This part carries the vacuum nozzle round a screwdriver's bit and lets it yield 12 mm upward on touching the work. Datum: the bit's axis, and z = 0 at the face on which the nozzle's 18 mm collar seats from below. "Behind" is toward the guide rail; w runs sideways from the axis, positive to the left as one looks that way.

- Nozzle: shank 11.97 mm, 12 mm long above the collar. The 4 mm bit has only 0.15 mm a side inside it.
- Guide block: face 36 mm behind the axis, 27 mm wide, M3 threads at w = ±10, z = 15.5 and 30.5. Its flank at w = 13.5 is true.
- Spring and its M4 guide rod: 31.5 mm behind, w = 27; the spring's foot is at z = 12. A fixed post, w = 19 to 35, begins at z = 24 and stops the stroke.
- Overhead, at their lowest: chuck at z = 28 on the axis, driver bracket at z = 54.

The spring and the moving weight together push with up to 4 N. 200 a year.

With 0.15 mm round the bit, position matters far more than the 4 N. So the holder is milled from one piece of 6061-T6 and takes its place from the guide block. A lip 3 mm high and 4 mm wide bears on the block's true flank at w = 13.5, and the nozzle's seat is reamed to 12 mm.

A 9 mm leg stands against the block, up to z = 40. Raised by 12 mm it reaches 52, still 2 mm under the driver bracket. A 12 mm shelf carries the nozzle over its whole shank; raised, its top stops 4 mm below the chuck. An M4 set screw from the front holds the nozzle, so it changes quickly.

A lug at w = 27 holds the rod and the spring's foot, and meets the post as the stop. The leg ends at w = 17.5 and passes the post by 1.5 mm.

The part in build123d (millimetres):

```python
"""Nozzle holder, in the machine's x and z, with y measured from the bit's axis: that axis stands at x = -215, y = 0, and the brief's z = 0 lies at z = 371. Behind is +x, and w is y."""

from build123d import *

def pm(half, middle=0):
    return (middle - half, middle + half)


def grid(us, vs):
    return [(u, v) for u in us for v in vs]


CLEAR = {3: 3.4, 4: 4.5, 5: 5.5, 6: 6.6, 8: 9.0}
LEAD_IN = 0.5  # chamfer at the mouth of a bore that fits
RAIL12 = dict(w=12, h=8, waist=10, pitch=25, m=3, head=6, sink=4.5, top=13, gap=3, wide=27, long=34.7, steel=21.7, holes=(15, 20), deep=3.5)
SLIDE_X = (-158, -123)
TOOL_T = 8
TOOL_FACE = SLIDE_X[0] - TOOL_T
BIT_X = -215
LEG_T, LIP_H, LIP_W = 9, 3, 4  # the lip bears on the guide block's flank, and sets the nozzle in line with the bit
LIP_FACE = RAIL12["wide"] / 2
LEG_BACK = TOOL_FACE - RAIL12["top"]
LEG_FACE = LEG_BACK - LEG_T
ROD_X = LEG_BACK - LEG_T / 2
BRACKET_Z = (425, 465)
HOLDER_Z, HOLDER_HALF, HOLDER_T, NOZZLE_BLOCK_Z = (371, 411), 14, 12, 394
NOZZLE_SHANK = 12
POST_S = 16
SPRING_SEATS = [(0, BRACKET_Z[1]), (27, HOLDER_Z[0] + HOLDER_T)]  # w, z
CUT = Mode.SUBTRACT
DOWN = (Align.CENTER, Align.CENTER, Align.MAX)


def on(way, level, points):
    """Places on the face that looks toward way at that level; a point gives the other two of x, y, z."""
    k = "XYZ".index(way[1])
    normal = [0, 0, 0]
    normal[k] = 1 if way[0] == "+" else -1
    return [Location(Plane(origin=(*p[:k], level, *p[k:]), x_dir=(0, 1, 0) if k == 0 else (1, 0, 0), z_dir=normal)) for p in points]


def block(xs, ys, zs, mode=Mode.ADD):
    with Locations((min(xs), min(ys), min(zs))):
        Box(*(max(s) - min(s) for s in (xs, ys, zs)), align=Align.MIN, mode=mode)


def drill(places, d, depth):
    with Locations(*places):
        Cylinder(d / 2, depth, align=DOWN, mode=CUT)


def seat(places, d, depth):
    """A bore that fits, with its lead-in."""
    drill(places, d, depth)
    with Locations(*places):
        Cone(d / 2, d / 2 + LEAD_IN, LEAD_IN, align=DOWN, mode=CUT)


def block_holes(size, middles, beside=(0,)):
    """The screws of guide blocks, as (along the rail, across it)."""
    return [p for u in middles for v in beside for p in grid(pm(size["holes"][0] / 2, u), pm(size["holes"][1] / 2, v))]


def swapped(points):
    return [(v, u) for u, v in points]


NOZZLE_BLOCK_SCREWS = swapped(block_holes(RAIL12, [NOZZLE_BLOCK_Z]))

shelf, lug = (HOLDER_Z[0], HOLDER_Z[0] + HOLDER_T), SPRING_SEATS[1][0]
with BuildPart() as holder:
    block((BIT_X - HOLDER_HALF, LEG_BACK), pm(HOLDER_HALF), shelf)
    block((LEG_FACE, LEG_BACK), (0, lug + POST_S / 2), shelf)
    fillet([e for e in holder.edges().filter_by(Axis.Z) if e.center().X < LEG_FACE + 1 and abs(e.center().Y) < HOLDER_HALF + 1], 8.5)
    block((LEG_FACE, LEG_BACK), (-HOLDER_HALF, LIP_FACE + LIP_W), HOLDER_Z)
    block((LEG_BACK, LEG_BACK + LIP_H), (LIP_FACE, LIP_FACE + LIP_W), HOLDER_Z)
    seat(on("-Z", shelf[0], [(BIT_X, 0)]), NOZZLE_SHANK, HOLDER_T)
    drill(on("+Z", shelf[1], [(ROD_X, lug)]), 4, HOLDER_T)
    drill(on("+X", LEG_BACK, NOZZLE_BLOCK_SCREWS), CLEAR[3], LEG_T)
    drill(on("-X", BIT_X - HOLDER_HALF, [(0, sum(shelf) / 2)]), 4, HOLDER_HALF)

result = holder.part
```
